- Guides one side of a swinging arm on a carriage, and catches the arm if its hinge pins are taken out.
- Datum: the carriage's front face is x = 0, outward positive; the arm's middle is y = 0.
- The face has two M3 threads, 10 deep, at y = 31.3 and z = ±7.
- The arm's side is at y = 20 and needs about 0.3 mm of play. Its back edge is at x = −7 when clamped and moves out to x = 2.6 when swung open; the part must still cover it there.
- A stop on the arm is at x = 12. If the arm drops back it must land on this part within less than 5 mm, before the arm hits the beam.
- Side load: 300 N, if somebody leans on the arm's handle along the beam.
- 30 a year, half for each side of the arm.

One leg lies on the carriage and the other stands beside the arm. The standing leg is 10 mm high. That still overlaps the opened arm by 7 mm and leaves 2 mm to the arm's stop, so a loose arm is caught 3 mm before the beam.

The part is 28 mm long and 3 thick. 300 N at the leg's edge, 7 mm above the base, gives 2,100 / 42 = 50 MPa.

The base is 18 wide with two countersunk M3 holes 11 mm from the guiding face, which puts that face at y = 20.3. The holes lie evenly about the middle, so turning the part end for end makes it fit the other side. The leg's outer edges are rounded 1 mm where the arm slides in.

It is milled from solid 6061 in two set-ups; 30 a year don't pay for a die.

CAD program (build123d, mm):

```python
"""Guide angle.

The base lies on x = 0 and the leg stands out toward -x, so x runs the other way than in the brief. y = 0 is the guiding face, 20.3 from the arm's middle; z = 0 is the middle of the part's length.
"""

import math
from collections import namedtuple
from build123d import *

TO_COPPER = (1, 0, 0)
FAR = (0, 1, 0)
ON = (Align.CENTER, Align.CENTER, Align.MIN)
PITCH = {2.5: 0.45, 3: 0.5, 4: 0.7, 5: 0.8, 6: 1, 8: 1.25}
CLEARANCE = {3: 3.4, 4: 4.5, 5: 5.5, 6: 6.6, 8: 9}
SUNK_HEAD = 2.24  # ISO 10642: across, in thread diameters
COUNTERBORE = {4: (7.5, 4.4), 5: (9.5, 5.4)}  # across, deep
DRILL_POINT = 118
PILOT_PAST = 2.5  # pitches of drilled hole under a blind thread
REAM_STOCK, REAM_PAST = 0.2, 1  # a reamed hole is drilled so much smaller and, if blind, so much deeper
LEAD_IN = 0.3
Holes = namedtuple("Holes", "kind size depth way places blind", defaults=[False])
PLATE_T = 2
ANGLE_T = 3
ANGLE_R = 2
ANGLE_EDGE = 1
GUIDE_BASE = 18
GUIDE_LEG = 10
GUIDE_H = 28
GUIDE_SCREW_OUT = 11
GUIDE_SCREWS_Z = (-7, 7)
GUIDE_HOLES = [Holes("countersink", 3, ANGLE_T, TO_COPPER, [(-ANGLE_T, GUIDE_SCREW_OUT, z) for z in GUIDE_SCREWS_Z])]


def facing(point, way, x=None):
    """A place whose z points along way."""
    return Location(Plane(point, x_dir=x or (TO_COPPER if abs(way[0]) < 0.5 else FAR), z_dir=way))


def drill_point(d):
    return d / 2 / math.tan(math.radians(DRILL_POINT / 2))


def pilot(row):
    """Size and depth of the drill that opens a row of holes."""
    if row.kind == "tap":
        return round(row.size - PITCH[row.size], 1), row.depth + PILOT_PAST * PITCH[row.size] * row.blind
    if row.kind == "ream":
        return round(row.size - REAM_STOCK, 1), row.depth + REAM_PAST * row.blind
    return row.size if row.kind in ("drill", "pocket") else CLEARANCE[row.size], row.depth


def has_lead_in(row):
    """Only reamed holes deeper than PLATE_T have one; this part has none."""
    return row.kind == "ream" and row.depth > PLATE_T


def cut_holes(table):
    """Cuts a table of holes into the part that is being built."""
    for row in table:
        d, deep = pilot(row)
        with Locations(*[facing(place, row.way) for place in row.places]):
            Cylinder((row.size if row.kind in ("tap", "ream") else d) / 2, row.depth, align=ON, mode=Mode.SUBTRACT)
            if row.blind:
                Cylinder(d / 2, deep, align=ON, mode=Mode.SUBTRACT)
                with Locations((0, 0, deep)):
                    Cone(d / 2, 0, drill_point(d), align=ON, mode=Mode.SUBTRACT)
            if row.kind == "counterbore":
                Cylinder(COUNTERBORE[row.size][0] / 2, COUNTERBORE[row.size][1], align=ON, mode=Mode.SUBTRACT)
            if row.kind == "countersink":
                Cone(SUNK_HEAD * row.size / 2, d / 2, (SUNK_HEAD * row.size - d) / 2, align=ON, mode=Mode.SUBTRACT)
            if has_lead_in(row):
                Cone(row.size / 2 + LEAD_IN, row.size / 2, LEAD_IN, align=ON, mode=Mode.SUBTRACT)


def rounded(corners):
    """A sketch through corners (x, y, radius)."""
    with BuildSketch() as shape:
        with BuildLine():
            Polyline(*[c[:2] for c in corners], close=True)
        make_face()
        for x, y, radius in corners:
            if radius:
                fillet(shape.vertices().sort_by_distance((x, y, 0))[0], radius)
    return shape.sketch


base = GUIDE_BASE
leg = GUIDE_LEG
height = GUIDE_H
holes = GUIDE_HOLES

with BuildPart() as angle:
    with BuildSketch():
        add(rounded([(0, 0, ANGLE_R), (0, base, 0), (-ANGLE_T, base, ANGLE_EDGE), (-ANGLE_T, ANGLE_T, ANGLE_R), (-leg, ANGLE_T, ANGLE_EDGE), (-leg, 0, ANGLE_EDGE)]))
    extrude(amount=height / 2, both=True)
    cut_holes(holes)

result = angle.part
```
